Seal the joint between the metal base and the plastic cover of a limit switch against cutting oil and water jets (IP65), -15 to 70 °C.

Datum: centre of the base on its mounting face; y runs toward the head, z up.
- Base rim: flat at z = 6.5, then rising at 50° from y = 12.5 with a 15 mm radius at the bend, up to z = 21.
- Opening in the base: about 23 wide, from y = -16.2 to 21.3.
- Cover: 28.4 wide outside, from y = -23.2; walls 1.5 thick, inner faces 25.4 apart. Its rim runs parallel to the base's.
- Metal lands hold the two rims 0.95 apart. Two lands, 4.4 across, stand at x = ±10.6, y = -19.7, with screws through them.
- A step in the base stands at y = -24.3.

The cover comes off for wiring and must go back without the seal slipping. We need 200,000 a year.

The lands fix the shut gap at 0.95 mm, so thickness alone sets the squeeze: 1.2 mm gives 21 %, enough to seal without bowing a plastic cover.

Nitrile stands the oil. The seal is pressed in a mould and not cut from sheet, because it must already have the 50° rise and the bend. A flat ring would take that corner with only 4 % strain, but it would spring straight and lift off the bend each time the cover is off, and a ring cut from plain sheet has no lip. The mould parts along the middle of the thickness, which keeps flash off both sealing faces.

The outline follows the cover at 28.4 mm wide and ends at y = -23.4, 0.9 mm short of the step. The window is 23.2 x 37 mm. Two holes of 4.5 mm drop over the 4.4 mm lands and hold the low end in place.

Round the window stands a lip 0.3 mm high and 0.9 mm wide at the sides. Its outer faces are 25 mm apart, just inside the cover's walls, so it keeps the seal centred when the cover goes back.

CAD program (build123d, mm):

```python
"""Gasket."""

from math import radians, tan
from build123d import *

SIDES = (-1, 1)
SLIM_DRAFT = 0.6
PLAY = 0.1
FAR = 60  # beyond every piece of the body
BASE_L = 64
BASE_H = 21
RIM_Z, RIM_KNEE, RIM_ANGLE, RIM_R = 6.5, 12.5, 50, 15
TRAY_X = 11.6
TRAY_Y = (-16.5, 21.4)
TRAY_R = 1.5
COVER_SCREW_X, COVER_SCREW_Y = 10.6, -19.7
LAND_D = 4.4  # lands inside the gasket's holes; the cover is screwed down on them
HEAD_Y = BASE_L / 2
GASKET_T = 1.2
GASKET_Y = -23.4
GASKET_HOLE, BEAD_W, BEAD_H = LAND_D + PLAY, 0.9, 0.3
COVER_X = 14.2
COVER_R = 0.8


def block(x, y, z, r=0, draft=SLIM_DRAFT):
    """A block between two x and two y at the first z; it narrows toward the second."""
    with BuildPart() as part:
        with BuildSketch(Plane((sum(x) / 2, sum(y) / 2, z[0]), (1, 0, 0), (0, 0, z[1] - z[0]))) as plan:
            Rectangle(abs(x[1] - x[0]), abs(y[1] - y[0]))
            if r:
                fillet(plan.vertices(), r)
        extrude(amount=abs(z[1] - z[0]), taper=draft)
    return part.part


def about(half, middle=0):
    return middle - half, middle + half


def under_rim(lift=0, top=BASE_H):
    """All that lies under the sealing rim, when that is raised square to itself by lift."""
    knee, z = RIM_KNEE - lift * tan(radians(RIM_ANGLE / 2)), RIM_Z + lift
    with BuildPart() as part:
        with BuildSketch(Plane.YZ) as side:
            Polygon((-FAR, -FAR), (FAR, -FAR), (FAR, top), (knee + (top - z) / tan(radians(RIM_ANGLE)), top), (knee, z), (-FAR, z), align=None)
            fillet(side.vertices().sort_by_distance((knee, z, 0))[0], RIM_R - lift)
        extrude(amount=FAR, both=True)
    return part.part


with BuildPart() as gasket:
    add(block(about(COVER_X), (GASKET_Y, HEAD_Y), (0, BASE_H), COVER_R, 0))
    add(under_rim(GASKET_T), mode=Mode.INTERSECT)
    bead = block(about(TRAY_X + BEAD_W), (TRAY_Y[0], TRAY_Y[1] + BEAD_W / 2), (0, BASE_H), TRAY_R + BEAD_W, 0)
    add(bead & under_rim(GASKET_T + BEAD_H))
    add(under_rim(), mode=Mode.SUBTRACT)
    add(block(about(TRAY_X), (TRAY_Y[0] + BEAD_W / 2, TRAY_Y[1] - BEAD_W / 2), (0, FAR), TRAY_R, 0), mode=Mode.SUBTRACT)
    with Locations(*[(side * COVER_SCREW_X, COVER_SCREW_Y, BASE_H) for side in SIDES]):
        Hole(GASKET_HOLE / 2)

result = gasket.part
```
